A floor-drying tool has a curved front blade of soft rubber, screwed to a steel rib. This part spreads the screws' pressure along the blade.

Datum: the floor, at the middle of the blade.

- Blade: 3 mm thick. Its front face, on which this part lies, is curved to a radius of 997 mm, hollow side toward the part.
- Rib behind the blade: from 22 to 52 mm up, ending at ±310 mm across, with M5 threads 37 mm up at 0, ±145 and ±290 mm, square to the curve.
- Screws: M5 × 10 with 9.5 mm heads; the rib is 5 mm thick.
- A plate lies above, at 52 mm.
- The blade must not be cut when it bends.
- Dirty water and detergent; taken off at each blade change.
- 300 a year.

Screws 145 mm apart would pinch soft rubber at five points and let it gape between them. A steel strip under their heads turns that into a line of pressure.

It is laser cut from 1.5 mm stainless 304 and rolled to the blade's 997 mm curve, so it lies flat before any screw is tightened. The thickness also suits the screw: 1.5 mm of strap, 3 mm of blade and 5 mm of rib make 9.5 mm, and a 10 mm screw fills the whole thread.

The strap is 23 mm high, from 26 to 49 mm. Its lower edge stays 4 mm above the rib's. As the floor drags the blade back, it bends over the thick rib and away from the strap's thin edge. When the machine backs up with the tool down, the blade bends the other way, over that edge, and an edge left sharp by the laser could cut it. So the strap's outline is brushed to a 0.3 mm radius on both faces while it is still flat, which also spares the fingers at a blade change and takes the burrs off the holes. At the top it clears the plate by 3 mm. Its ends stop 4 mm short of the rib's. Five 5.5 mm holes pass the screws, and passivating protects the cut edges.

The part in build123d (millimetres):

```python
"""Front strap. The floor is z = 0 and the blade's middle y = 0; x points to the rear, and the blade's front face crosses the middle at x = 302."""

import math
from build123d import *

PORT_X = 325
CARRIER_Z = 52
FRONT_R = 1000
FRONT_X = PORT_X - 20
REAR_R = 675
RIB_Z = 22
RIB_HALF = 310
FRONT_BLADE_T = 3
BLADE_STRAP_T = 1.5
STRAP_EDGE_R = 0.3  # in reverse the blade bends over the lower edge
BLADE_SCREW_Z = 37
BLADE_SCREW_Y = (-290, -145, 0, 145, 290)
CLEAR = {3: 3.4, 4: 4.5, 5: 5.5, 6: 6.6, 8: 9}


def sin(a):
    return math.sin(math.radians(a))


def cos(a):
    return math.cos(math.radians(a))


def upward(face):
    return face if face.normal_at().Z > 0 else -face


def pad(face, z0, z1, plane=Plane.XY, mode=Mode.ADD):
    """Extrudes a sketch on that plane from z0 to z1."""
    extrude(plane.offset(z0) * face, z1 - z0, dir=plane.z_dir, mode=mode)


def pegs(points, d, z0, z1, plane=Plane.XY, mode=Mode.ADD):
    add([Solid.make_cylinder(d / 2, z1 - z0, Plane(plane.from_local_coords((*p, z0)), plane.x_dir, plane.z_dir)) for p in points], mode=mode)


def holes(points, d, z0, z1, plane=Plane.XY):
    pegs(points, d, z0, z1, plane, Mode.SUBTRACT)


def bore(at, along, d, depth):
    holes([(0, 0)], d, -3, depth, Plane(origin=at, z_dir=along))


def chain(spans):
    """A face bounded by lines (two points) and arcs (three)."""
    return upward(Face(Wire([Edge.make_three_point_arc(*s) if len(s) == 3 else Edge.make_line(*s) for s in spans])))


FRONT_CENTRE = FRONT_X - FRONT_R


def blade_screws(centre, r):
    """Where the blade's screws meet the circle r, and the way out from its centre."""
    r0 = FRONT_R if centre == FRONT_CENTRE else REAR_R
    ways = [Vector(math.sqrt(r0**2 - y**2), y) / r0 for y in BLADE_SCREW_Y]
    return [(Vector(centre, 0, BLADE_SCREW_Z) + n * r, n) for n in ways]


def bow(centre, r, t, half, z0, z1, hole):
    """A strip rolled to the inside radius r, out to y = half on each side."""
    a = math.degrees(math.asin(half / (r + t)))
    inner, outer = ([(centre + q * cos(k * a), q * sin(k * a)) for k in (-1, 0, 1)] for q in (r, r + t))
    pad(chain([inner, [inner[2], outer[2]], outer[::-1], [outer[0], inner[0]]]), z0, z1)
    for at, n in blade_screws(centre, r):
        bore(at, n, hole, t + 2)


with BuildPart() as p:
    bow(FRONT_CENTRE, FRONT_R - FRONT_BLADE_T - BLADE_STRAP_T, BLADE_STRAP_T, RIB_HALF - 4, RIB_Z + 4, CARRIER_Z - 3, CLEAR[5])
    # The whole outline; the holes are only deburred
    fillet([*p.edges().group_by(Axis.Z)[0], *p.edges().group_by(Axis.Z)[-1], *p.edges().filter_by(Axis.Z)], STRAP_EDGE_R)

result = p.part
```
